The underside of a relay socket is closed by this foot, which also holds it on a 35 ± 0.3 mm rail with 1 mm lips while the relay is pulled out at up to 65 N. In mm from the socket's centre and the panel plane (z 0), the lips bear at z 4 and M4 panel screws pass at x ±16.5; the housing has a seat 37 × 48.2, 35 wide at its open ends, from z 4 to 6.5, and eight ledges at z 10.8, x ±4.8 and ±14.4, y ±24.1; conductors rest at z 11.2 between pins at radius 8.7 and nuts at the ledges' x, y ±18.5, with screw tips down to z 6.2. On the −y side a latch 20 wide slides 2.2 along y at z 1 to 2.8; its stem, 4 wide, reaches up to z 4.9, the back of its jaw rests at y −17.8, and a peg of the housing, 2 wide, comes down to it through the foot at y −24.6 to −22.2; the cabinet is dry, and 100,000 are needed yearly.

Eight snap arms decide the material. Each is 0.8 mm thick and 4.4 mm long to its barb, and bends 0.4 mm on the way in: 1.5 × 0.8 × 0.4 / 4.4² = 2.5% strain. Unfilled PA6 V0 takes that; a glass-filled grade would not. The foot is injection moulded, with slides for the barbs and the rail hooks.

The feet stand 35.4 mm apart, so the widest rail, 35.3 mm, still enters. Two hooks reach 1.5 mm under one lip. Half of the 65 N falls on them, 16 N each; over a hook's 6 mm width, the 1.6 mm wall behind it sees 6 × 16 × 2.3 / (6 × 1.6²) = 14 MPa.

On the other side the latch rides on two ledges, and two rib ends stop it after 2.2 mm.

Ribs up to z 11.2 carry the conductors. Wells down to z 5.6 clear the screw tips by 0.6 mm. Four props near the M4 screws stand on the panel, so that tightening does not bow the foot.

The part in FreeCAD (millimetres):

```python
"""Bottom plate."""

import math
import FreeCAD as App
import Part
from FreeCAD import Vector

DRAFT = 0.7
PLAY, FIT = 0.2, 0.1  # where pieces move, and where they sit
SIDES = (-1, 1)
QUARTERS = [(sx, sy) for sy in SIDES for sx in SIDES]
PIN_CIRCLE = 17.45
PIN_NEAR = PIN_CIRCLE / 2 * math.sin(math.radians(22.5))
SOCKET_L = 51
FOOT_H = 4
PLATE_TOP = 6.5
BAY_Z = 12
BAY_PITCH = 9.6
SCREW_Y = 18.5
INNER_X, OUTER_X = BAY_PITCH / 2, 1.5 * BAY_PITCH
MOUNT_PITCH, MOUNT_D = 33, 4.5  # two M4 panel screws, ISO 273 medium
PLATE_W = 35
CELL_L = 48.2
RIB = 1.2
PARTITION = 2.4
SEAT_LAP = 0.5
CELL_W = 4 * BAY_PITCH - PARTITION
PEG_W = 2
PEG_T = 1.2
PEG_Y = -24.6
RAIL_GAP, RAIL_SLOT, RAIL_REACH, HOOK_W = 35.4, 1.2, 1.5, 6
RAIL_Y, CATCH_Z = RAIL_GAP / 2, FOOT_H - RAIL_SLOT
FOOT_W, FOOT_L, FOOT_WALL = 39.6, (SOCKET_L - RAIL_GAP) / 2, 1.6
PROP_W, PROP_L, PROP_Y = 7.4, 2.8, 7.2
CORNER_CORE_X, CORNER_CORE_W, BACK_CORE_W = 15.6, 5.2, 10.6
SNAP_T, SNAP_W, BARB, BARB_Z = 0.8, 4, 0.35, 10.9
SNAP_Y = CELL_L / 2 - FIT / 2
LATCH_W, LATCH_Z, LATCH_TRAVEL = 20, 1, 2.2
SHOULDER_Y = -27.2
STEM_W = 4
STEM_Z = 4.9
LEDGE_W, LEDGE_L = 1.2, 6
LEDGES = [(s * BAY_PITCH, -RAIL_Y - LEDGE_L / 2) for s in SIDES]
LATCH_ENTRY = 2 * PLAY - SHOULDER_Y - RAIL_Y  # it is slid in from the rail's side
JAW_T = 0.9
JAW_PROUD = 0.8
JAW_BACK = JAW_PROUD - JAW_T - RAIL_Y
STRIP_T = 0.8
STRIP_Z = BAY_Z - STRIP_T
NUT_W, NUT_L, NUT_H, TIP_WELL_D, TIP_WELL_Z = 6.8, 8.4, 2.8, 4, 5.6
NUT_Z = STRIP_Z - NUT_H
NUT_RIB_Y = SCREW_Y - (NUT_L + RIB) / 2 - PLAY
SUPPORTS = [(INNER_X, NUT_RIB_Y, 5.6, RIB), (OUTER_X, NUT_RIB_Y, 5.6, RIB), (PIN_NEAR, 10.3, RIB, 6.4), (10.3, PIN_NEAR, 6.4, RIB)]


def rectangle(x, y, z, width, length, radius=0):
    """A wire round (x, y), with rounded corners if there is a radius."""
    w, l = width / 2 - radius, length / 2 - radius
    centres = [Vector(x + sx * w, y + sy * l, z) for sx, sy in ((1, 1), (-1, 1), (-1, -1), (1, -1))]
    if not radius:
        return Part.makePolygon(centres + centres[:1])
    arcs = [Part.makeCircle(radius, c, Vector(0, 0, 1), 90 * i, 90 * (i + 1)) for i, c in enumerate(centres)]
    edges = []
    for arc, following in zip(arcs, arcs[1:] + arcs[:1]):
        edges += [arc, Part.makeLine(arc.Vertexes[-1].Point, following.Vertexes[0].Point)]
    return Part.Wire(edges)


def block(x, y, width, length, bottom, top):
    return Part.makeBox(width, length, top - bottom, Vector(x - width / 2, y - length / 2, bottom))


def drafted(x, y, width, length, start, end, taper=DRAFT, radius=0):
    """A block of the given size at the height start, tapered towards end."""
    inset = abs(end - start) * math.tan(math.radians(taper))
    return Part.makeLoft([
        rectangle(x, y, start, width, length, radius),
        rectangle(x, y, end, width - 2 * inset, length - 2 * inset, radius - inset if radius else 0),
    ], True, True)


def along_x(x, width, corners):
    """A prism centred on x, from corners (y, z)."""
    points = [Vector(x - width / 2, y, z) for y, z in corners]
    return Part.Face(Part.makePolygon(points + points[:1])).extrude(Vector(width, 0, 0))


def four(x, y):
    return [(sx * x, sy * y) for sx, sy in QUARTERS]


def in_bays(y):
    return four(INNER_X, y) + four(OUTER_X, y)


def ledge_windows():
    """Windows over the latch's ledges; the body's partitions cover them"""
    z = LATCH_Z - FIT
    return [drafted(x, y, LEDGE_W + PLAY, LEDGE_L, z, z + PLATE_TOP, -DRAFT) for x, y in LEDGES]


def mount_slot(side):
    """A slot for a panel screw, open at the plate's side."""
    r = (MOUNT_D + PLAY) / 2
    x, end = side * MOUNT_PITCH / 2, side * (MOUNT_PITCH / 2 + MOUNT_D)
    arc = Part.Arc(Vector(x, r, FOOT_H), Vector(x - side * r, 0, FOOT_H), Vector(x, -r, FOOT_H)).toShape()
    sides = Part.makePolygon([Vector(x, -r, FOOT_H), Vector(end, -r, FOOT_H), Vector(end, r, FOOT_H), Vector(x, r, FOOT_H)])
    return Part.Face(Part.Wire([arc] + sides.Edges)).extrude(Vector(0, 0, PLATE_TOP))


foot_y, slot = RAIL_Y + FOOT_L / 2, LATCH_W + 2 * PLAY
plate = block(0, 0, PLATE_W - PLAY, SOCKET_L, FOOT_H, PLATE_TOP)
plate = plate.fuse(block(0, 0, CELL_W + 2 * SEAT_LAP - PLAY, CELL_L - PLAY, FOOT_H, PLATE_TOP))

# Feet beside the rail, and props in its trough
back_foot = drafted(0, foot_y, FOOT_W, FOOT_L, FOOT_H, 0, radius=0.5)
front_feet = drafted(0, -foot_y, FOOT_W, FOOT_L, FOOT_H, 0, radius=0.5)
front_feet = front_feet.cut(drafted(0, -foot_y, slot, 2 * FOOT_L, FOOT_H, 0, -DRAFT))
props = [drafted(x, y, PROP_W, PROP_L, FOOT_H, 0) for x, y in four((FOOT_W - PROP_W) / 2, PROP_Y)]
plate = plate.fuse([back_foot, front_feet] + props)

# coring
core_l = FOOT_L - 2 * FOOT_WALL
cores = [drafted(x, y, CORNER_CORE_W, core_l, 0, FOOT_H) for x, y in four(CORNER_CORE_X, foot_y)]
cores += [drafted(s * (BACK_CORE_W + FOOT_WALL) / 2, foot_y, BACK_CORE_W, core_l, 0, FOOT_H) for s in SIDES]
plate = plate.cut(cores)

# Fixed rail hooks; the plate is shut above them
hook_y = RAIL_Y - RAIL_REACH
hooks = [along_x(s * BAY_PITCH, HOOK_W, [
    (hook_y, LATCH_Z),
    (RAIL_Y + RAIL_REACH, LATCH_Z),
    (RAIL_Y + RAIL_REACH, CATCH_Z),
    (hook_y + 0.3, CATCH_Z),
    (hook_y, CATCH_Z - 0.3),
]) for s in SIDES]

# Latch way: ribs on both sides of the stem's groove; their ends stop the jaw
ribs_w = STEM_W + 2 * (PLAY + RIB)
ribs = Part.makeBox(ribs_w, SOCKET_L / 2 + JAW_BACK - LATCH_TRAVEL, RAIL_SLOT - PLAY,
                    Vector(-ribs_w / 2, -SOCKET_L / 2, FOOT_H + PLAY - RAIL_SLOT))
plate = plate.fuse(hooks + [ribs])
plate = plate.cut(block(0, -SOCKET_L / 2, STEM_W + 2 * PLAY, 2 * (FOOT_L + LATCH_ENTRY + JAW_PROUD + PLAY),
                        0, STEM_Z + PLAY))
# the latch rides on these
plate = plate.fuse([block(x, y, LEDGE_W + PLAY, LEDGE_L, 0, LATCH_Z - FIT) for x, y in LEDGES])
plate = plate.cut(ledge_windows())
peg_slot = block(0, PEG_Y + PEG_T, PEG_W + PLAY, 2 * PEG_T + PLAY, FOOT_H, FOOT_H + PLATE_TOP)
plate = plate.cut([peg_slot] + [mount_slot(s) for s in SIDES])

# Supports of the conductors, and seats of the nuts round wells for the screws' tips
supports = [drafted(sx, sy, width, length, PLATE_TOP, STRIP_Z)
            for x, y, width, length in SUPPORTS for sx, sy in four(x, y)]
seats = [Part.makeCylinder(NUT_W / 2 - PLAY, NUT_Z - FIT - PLATE_TOP, Vector(x, y, PLATE_TOP))
         for x, y in in_bays(SCREW_Y)]
plate = plate.fuse(supports + seats)
plate = plate.cut([Part.makeCylinder(TIP_WELL_D / 2, NUT_H, Vector(x, y, TIP_WELL_Z)) for x, y in in_bays(SCREW_Y)])

# A snap arm at the mouth of each bay
arms = [drafted(x, y, SNAP_W, SNAP_T, PLATE_TOP, BAY_Z - FIT) for x, y in in_bays(SNAP_Y - SNAP_T / 2)]
plate = plate.fuse(arms)
root, tip = SNAP_Y - PLAY, CELL_L / 2 + BARB
barbs = []
for x in (INNER_X, OUTER_X):
    for sx, sy in QUARTERS:
        barbs.append(along_x(sx * x, SNAP_W - 2 * FIT, [
            (sy * root, BARB_Z), (sy * tip, BARB_Z), (sy * tip, BARB_Z + PLAY), (sy * root, BAY_Z - FIT)]))
plate = plate.fuse(barbs)

result = plate.removeSplitter()
Part.show(result)
```
